An ammeter's reading must not change when it is moved from an aluminium panel to a steel one. Design the magnetic screen round its field coil; we need 20,000 a year.

Datum: the underside of the coil former's flange, on the coil's axis, measuring backwards. The former offers a round spigot 25.8 mm across and 3 mm deep, with a key on one side, 11.4 wide, whose flat outer face is 13.0 from the axis. The coil's outside radius is 9.9.

Its front lead, 1.9 mm thick, leaves at depth 6.2 through the side where the key is, crossing radius 13.4 on the key's centre line at 42° to it. The rear lead passes under the screen, its near side at depth 23.8. Keep 2 mm from all live copper. The case leaves a radius of 15 free, and ribs at depth 22.1 can back the part up. Cabinet air, up to 60 °C.

A screen needs soft magnetic metal that closes most of the way round the coil. I use DC01 mild steel, 0.8 thick, blanked flat, rolled, tumbled and zinc plated against rust.

The ring is 26 inside, so it slips over the 25.8 spigot and lies 3.1 from the coil. It cannot close fully because the front lead has to get out. A 62° opening, with 1 mm straight ends, leaves room for the 11.4 key with about 0.1 each side, so the seam cannot turn onto the lead. The lead then passes the nearer edge with 2.2 to spare.

The length follows from the rear lead: 23.8 less 2 gives 21.8. That also stops 0.3 short of the backing ribs, so the ring can't slide off its spigot. Loose, it could still slide those 0.3 and come within 1.7 of the rear lead, so it is bonded to the spigot with coil varnish, hard up against the flange.

An open seam needs no weld, and it breaks the loop in which the coil's alternating field would otherwise drive a current.

CAD program (CadQuery, mm):

```python
"""Shield, on the coil's axis. The underside of the former's flange is at z = -2.5, and backwards is -z."""

import math

import cadquery as cq

WALL = 2
DECK_Z = -0.5
SHIELD_D, SHIELD_T, SHIELD_L, SHIELD_GAP, SHIELD_LEG = 26, 0.8, 21.8, 62, 1  # over 2 clear of the coil and its leads
UNDER_Z = DECK_Z - WALL


def ring_point(radius, angle, leg=0):
    """Point on the ring at an angle in degrees, moved along the tangent by leg."""
    a = math.radians(angle)
    return (
        radius * math.cos(a) - leg * math.sin(a),
        radius * math.sin(a) + leg * math.cos(a),
    )


inner = SHIELD_D / 2
outer = inner + SHIELD_T
end = 360 - SHIELD_GAP  # the front lead leaves by the open seam

shield = (
    cq.Workplane("XY", origin=(0, 0, UNDER_Z))
    .moveTo(*ring_point(inner, 0, -SHIELD_LEG))
    .lineTo(*ring_point(inner, 0))
    .threePointArc(ring_point(inner, end / 2), ring_point(inner, end))
    .lineTo(*ring_point(inner, end, SHIELD_LEG))
    .lineTo(*ring_point(outer, end, SHIELD_LEG))
    .lineTo(*ring_point(outer, end))
    .threePointArc(ring_point(outer, end / 2), ring_point(outer, 0))
    .lineTo(*ring_point(outer, 0, -SHIELD_LEG))
    .close()
    .extrude(-SHIELD_L)
)

result = shield
```
